Setters grip a robot's screwdriver here to lead it by hand, pulling with up to 150 N. It is also the cover over the motor's upper half. Heights start at the coupling's shoulder, on which it stands.

Below, the coupling offers a male M36x1.5 end 12 long. On top, at 155, an end fitting screws in with the same thread and a 43 mm flange. The motor inside is 28 across and ends at 83; above it run wires.

Two soft rings with 38.2 mm bores are stretched on side by side over the lowest 13.5 mm and must grip. A badge, 50 x 12 with round ends, is to be bonded on lengthways, centred at 56. The hand must not slide up on to the connector. Give a pin spanner something to hold. We make 800 a year, for indoor use.

A hand wants a smooth cylinder with a stop, so I turn it from 6061-T6 tube: 39 across for the grip, then flaring between 111 and 135 to a 48 mm head. The flare stops the hand below the connector. At 39 the soft rings are stretched by 0.8 mm, which holds them.

Both ends have M36x1.5 threads with 14 mm of depth, so the 12 mm male ends never bottom. Between them the bore is 34.4, leaving 3.2 mm beside the motor and a 2.3 mm wall.

The weakest plain section is at the lower thread, 39 outside and 36 inside. The hand's 150 N at the top gives 23 N m there, about 15 MPa.

A flat-bottomed seat, 50.2 x 12.2, takes the badge and leaves 1.3 mm of wall. Six shallow 8 mm holes in the head take the spanner, and there is a small dimple in the flare. It is tumbled and anodised.

The model, in build123d:

```python
"""Handle. The coupling's shoulder, where the brief's heights start, lies at z = 189."""

import math
from dataclasses import dataclass
from build123d import *

EDGE = 0.3
PITCH = {2: 0.4, 2.5: 0.45, 3: 0.5, 4: 0.7, 5: 0.8, 6: 1, 8: 1.25, 16: 1.5}
POINT = 0.3  # a 118 degree point's length over the drill's diameter
SLEEVE_M = 36
SLEEVE_L = 12
SLEEVE_BORE = 34.4
COUPLING_TOP = 189
HANDLE_D, HANDLE_HEAD, HANDLE_FLARE, HANDLE_TOP = 39, 48, (300, 324), 344
DIMPLE_D, DIMPLE_ANGLE = 5, 205  # half way up the handle's flare
OVAL = (50, 12, 4)
OVAL_Z = 245
OVAL_ANGLE = -45
OVAL_SEAT = 1


def half_section(points, plane=Plane.XZ):
    """Half the section of a round piece, from corners (diameter, z); a third size is a chamfer, or a radius if negative."""
    with BuildSketch(plane) as section:
        with BuildLine():
            Polyline([(p[0] / 2, p[1]) for p in points], close=True)
        make_face()
        for d, z, size in (p for p in points if len(p) == 3):
            corner = section.vertices().sort_by_distance((d / 2, z, 0))[0]
            if size > 0:
                chamfer(corner, size)
            else:
                fillet(corner, -size)
    return section.sketch


def ring_section(bore, d, z0, z1):
    return half_section([(bore, z0), (d, z0), (d, z1), (bore, z1)])


def around(r, angle, z=0):
    return (r * math.cos(math.radians(angle)), r * math.sin(math.radians(angle)), z)


def facing(at, out):
    return Plane(at, z_dir=out).location


def radial_row(d, count, z, start=None):
    angles = [(180 / count if start is None else start) + 360 * k / count for k in range(count)]
    return [facing(around(d / 2, a, z), around(1, a)) for a in angles]


@dataclass
class Holes:
    """Like holes. Each place lies in a mouth, with its z out of the metal."""

    name: str
    places: list
    d: float
    depth: float
    thread: float = 0  # tapped so deep
    sink: float = 0  # countersunk to this diameter
    counter: tuple = ()  # counterbore: diameter, depth
    ream: float = 0  # reamed so deep
    fine: float = 0  # the pitch, where it isn't the usual one

    @property
    def pitch(self):
        return self.fine or PITCH[self.d]

    @property
    def drill(self):
        if self.ream:
            return round(self.d - (0.2 if self.d < 13 else 0.5), 1)
        return round(self.d - (self.pitch if self.thread else 0), 2)

    def cutter(self):
        with BuildPart() as tool:
            revolve(half_section([(0, 0), (self.drill, 0), (self.drill, -self.depth), (0, -self.depth - POINT * self.drill)]), Axis.Z)
            if self.thread or self.ream:
                revolve(ring_section(0, self.d, -(self.thread or self.ream), 0), Axis.Z)
            if self.sink:
                revolve(half_section([(0, 0), (self.sink, 0), (0, -self.sink / 2)]), Axis.Z)
            if self.counter:
                revolve(ring_section(0, self.counter[0], -self.counter[1], 0), Axis.Z)
        return tool.part


def drill(*patterns):
    """Takes the holes out of the piece being built."""
    for holes in patterns:
        cutter = holes.cutter()
        with Locations(*holes.places):
            add(cutter, mode=Mode.SUBTRACT)


def frame(origin, x, z):
    return Plane(origin, x, z).location


def female_end(z, way):
    """A sleeve's threaded mouth, from its end at z inward."""
    return [(SLEEVE_M, z), (SLEEVE_M, z + way * (SLEEVE_L + 2)), (SLEEVE_BORE, z + way * (SLEEVE_L + 2))]


OVAL_PLACE = Rot(0, 0, OVAL_ANGLE) * frame((HANDLE_D / 2 - OVAL_SEAT, 0, OVAL_Z), (0, 0, 1), (1, 0, 0))


def handle_holes():
    return [Holes("spanner holes", radial_row(HANDLE_HEAD, 6, HANDLE_TOP - 10, 5), 8, 2),
            Holes("dimple", radial_row((HANDLE_D + HANDLE_HEAD) / 2 + 1, 1, sum(HANDLE_FLARE) / 2, DIMPLE_ANGLE), DIMPLE_D, 1.5)]


with BuildPart() as piece:
    revolve(half_section([
        (HANDLE_D, COUPLING_TOP, EDGE), (HANDLE_D, HANDLE_FLARE[0]), (HANDLE_HEAD, HANDLE_FLARE[1]), (HANDLE_HEAD, HANDLE_TOP, 2),
        *female_end(HANDLE_TOP, -1), *reversed(female_end(COUPLING_TOP, 1))]), Axis.Z)
    with BuildSketch(Plane(OVAL_PLACE)):
        SlotOverall(OVAL[0] + 0.2, OVAL[1] + 0.2)
    extrude(amount=2 * OVAL_SEAT, mode=Mode.SUBTRACT)
    drill(*handle_holes())

result = piece.part
```
